Inside a pressure sensor, a metal foil with a free span of 40 mm bows toward this disc, which carries two electrodes. Distances count from the flat foil.

- Electrodes: a centre and a ring, 0.25 mm from the foil, at least 10 pF each, areas equal within 2%.
- Housing: bore 40 mm, widening at 4 mm to a 47 mm seat with a corner of up to R0.4. A shim 0.25 mm thick, 38.4 by 45.8 mm, lies on the seat and carries the disc.
- Behind, at 9.25 mm, a ring of 39 by 46.8 mm presses with 145 N.
- Two contact springs, 2.8 mm in diameter, free length 11 mm, working length 9 mm, stand on seats at 15.25 mm, 8 and 16.5 mm off the axis in one direction. Pins of 2 mm inside them reach to 7.75 mm and must stop the disc turning.
- Clean dry gas must pass through to the foil. It works at 45 °C; 600 a year.

Two electrodes on one body need a stiff insulator, so the disc is alumina, pressed, fired and ground, with palladium film on its lands. The centre land is 20 mm across and the ring runs from 30 to 36 mm. Less a 1 mm lead hole each, they have 313 and 310 mm², about 11 pF.

The step is 4 mm high, equal to the seat's depth, so the shim alone sets the gap. Its 38 mm diameter clears the bore by 1 mm all round. The flange behind is 5 mm thick and 46.8 mm across, right under the pressing ring, so the ceramic is squeezed and not bent.

The lands stand 0.5 mm proud, so on that face grinding touches only them. A groove at the step's root gives the wheel room, and a 0.5 mm chamfer clears the seat's corner. Springs 9 mm long end 6.25 mm from the foil, which makes their pockets 3 mm deep; the pins reach 1.5 mm into them. Four 2 mm vents pass the gas between the electrodes.

The model, in OpenSCAD:

```openscad
// Electrode disc. Palladium film covers two lands of equal area and runs through the lead holes to the spring pockets.
// z = 0 is the face of the lands, 0.25 mm from the flat foil; z points away from the foil.

$fn = 192;

SEAT_H = 4;
RING_D = 46.8;
ROOT_W = 1.2;
CHAMFER = 0.5;
DISC_T = 5;
STEP_D = 38;
LAND_H = 0.5;
CENTRE_D = 20;
OUTER_ID = 30;
OUTER_OD = 36;
VENT_D = 2;
LEAD_D = 1;
POCKET_D = 3.6;
POCKET_H = 3;
POCKET_MOUTH = 4.4;
CONTACTS = [[8, 0], [16.5, 0]];  // over the centre electrode and the ring electrode
DISC_H = SEAT_H + DISC_T;  // its step is as high as the seat, so the shim, chosen at assembly, sets the gap
eps = 0.01;

module body() {
    rotate_extrude()
        polygon([
            [0, 0],
            // centre and ring lands
            [CENTRE_D / 2, 0],
            [CENTRE_D / 2, LAND_H],
            [OUTER_ID / 2, LAND_H],
            [OUTER_ID / 2, 0],
            [OUTER_OD / 2, 0],
            [OUTER_OD / 2, LAND_H],
            [STEP_D / 2, LAND_H],
            // grinding relief at the root of the step
            [STEP_D / 2, SEAT_H + CHAMFER],
            [STEP_D / 2 + ROOT_W, SEAT_H + CHAMFER],
            [STEP_D / 2 + ROOT_W, SEAT_H],
            [RING_D / 2 - CHAMFER, SEAT_H],
            [RING_D / 2, SEAT_H + CHAMFER],
            [RING_D / 2, DISC_H],
            [0, DISC_H]
        ]);
}

// spring pocket with a 90 degree mouth, and the lead hole through its floor
module contact() {
    mouth_h = (POCKET_MOUTH - POCKET_D) / 2;
    translate([0, 0, DISC_H - POCKET_H])
        cylinder(h = POCKET_H + eps, d = POCKET_D);
    translate([0, 0, DISC_H - mouth_h])
        cylinder(h = mouth_h + eps, d1 = POCKET_D, d2 = POCKET_MOUTH + 2 * eps);
    translate([0, 0, -eps])
        cylinder(h = DISC_H + 2 * eps, d = LEAD_D);
}

difference() {
    body();
    for (p = CONTACTS)
        translate(p) contact();
    for (a = [45 : 90 : 315])
        rotate(a)
            translate([(CENTRE_D + OUTER_ID) / 4, 0, -eps])
                cylinder(h = DISC_H + 2 * eps, d = VENT_D);
}
```
